Each track motor of a window cleaning robot drives an acetal wheel through a worm, which is yours to design. Put zero on the motor shaft, opposite the wheel's axis, and count positive away from the motor.

The wheel has 40 teeth of module 0.5, with a 21 mm tip diameter, and stands 13 mm from the shaft. Its teeth lean 4.8 degrees for a right-hand, one-start worm. The shaft is 2 mm thick, knurled to 2.05 mm from -3.5 to 3.5.

A ball bearing begins at 7, with the shaft pressed into its inner ring. Press only on its inner ring, inside 3.2 mm diameter. Its housing begins at 5.8, with a 4.6 mm hole. Elsewhere there is room for an 8 mm diameter.

The motor gives 5.8 mN m at 6,000 rpm, and the thrust is 12 N, or 30 N at stall, either way. The case is greased. 100,000 a year.

A 13 mm centre distance, less the wheel's 10 mm pitch radius, leaves a pitch diameter of 6 mm. With module 0.5 the outside is 7 mm and the lead 1.57 mm, which gives the 4.8 degrees.

At 6,000 rpm against acetal I want a smooth metal thread that carries heat away. Free-cutting brass does that, and the worm is bored, threaded and parted off in one set-up.

The thread is 9 mm long. The wheel's tip circle crosses the worm's outside over 2 x √(10.5² - 9.5²) = 8.9 mm, so the whole mesh is covered.

A nose of 3.1 mm diameter reaches on through the housing's hole to the bearing. It passes the thrust away from the motor to the inner ring and clears the shield. Thrust toward the motor goes through the knurl to the shaft, which pulls on the ring by its press fit. The 2 mm bore grips the knurl, and its motor end has a lead-in for pressing. Under the thread, 1.4 mm of wall remains.

The part in FreeCAD (millimetres):

```python
"""Worm. One start, right-handed, about z; the groove crosses +x in the middle."""

import math
import FreeCAD as App
import Part
from FreeCAD import Vector

LEAD_IN = 0.3
MODULE = 0.5
WORM_PITCH_D = 6
WORM_L = 9
BEARING_X = 7  # from the worm's middle
MOTOR_SHAFT = (2, 23.5)


def lean(height, taper):
    return height * math.tan(math.radians(taper))


def polygon(points):
    """A face in the XZ plane from an outline of (radius, height)."""
    corners = [Vector(r, 0, z) for r, z in points]
    return Part.Face(Part.makePolygon(corners + corners[:1]))


def pin_hole(diameter, mouth, end):
    """A straight bore along z, with a lead-in at its mouth."""
    radius, way = diameter / 2, math.copysign(1, end - mouth)
    section = polygon([(0, mouth), (radius + LEAD_IN, mouth), (radius, mouth + way * LEAD_IN), (radius, end), (0, end)])
    return section.revolve(Vector(0, 0, 0), Vector(0, 0, 1), 360)


WORM_LEAD = math.pi * MODULE
WORM_D = WORM_PITCH_D + 2 * MODULE
WORM_ROOT = WORM_PITCH_D - 2.5 * MODULE
WORM_TIP = 0.38  # width of the groove's floor
WORM_BORE = MOTOR_SHAFT[0]
WORM_NOSE = 3.1  # bears on the bearing's inner ring

mouth, turns = WORM_TIP / 2 + lean(WORM_D / 2 + 0.1 - WORM_ROOT / 2, 20), 4
helix = Part.Wire(Part.makeHelix(WORM_LEAD, WORM_LEAD, WORM_PITCH_D / 2).Edges)
profile = polygon([(WORM_ROOT / 2, -WORM_TIP / 2), (WORM_D / 2 + 0.1, -mouth), (WORM_D / 2 + 0.1, mouth), (WORM_ROOT / 2, WORM_TIP / 2)])
groove = helix.makePipeShell([profile.OuterWire], True, True)

worm = Part.makeCylinder(WORM_D / 2, WORM_L, Vector(0, 0, -WORM_L / 2))
worm = worm.rotated(Vector(0, 0, 0), Vector(0, 0, 1), 90)
for k in range(-turns, turns):
    worm = worm.cut(groove.translated(Vector(0, 0, k * WORM_LEAD)))
worm = worm.fuse(Part.makeCylinder(WORM_NOSE / 2, BEARING_X - WORM_L / 2, Vector(0, 0, WORM_L / 2)))
worm = worm.cut(pin_hole(WORM_BORE, -WORM_L / 2, BEARING_X))

result = worm
Part.show(result)
```
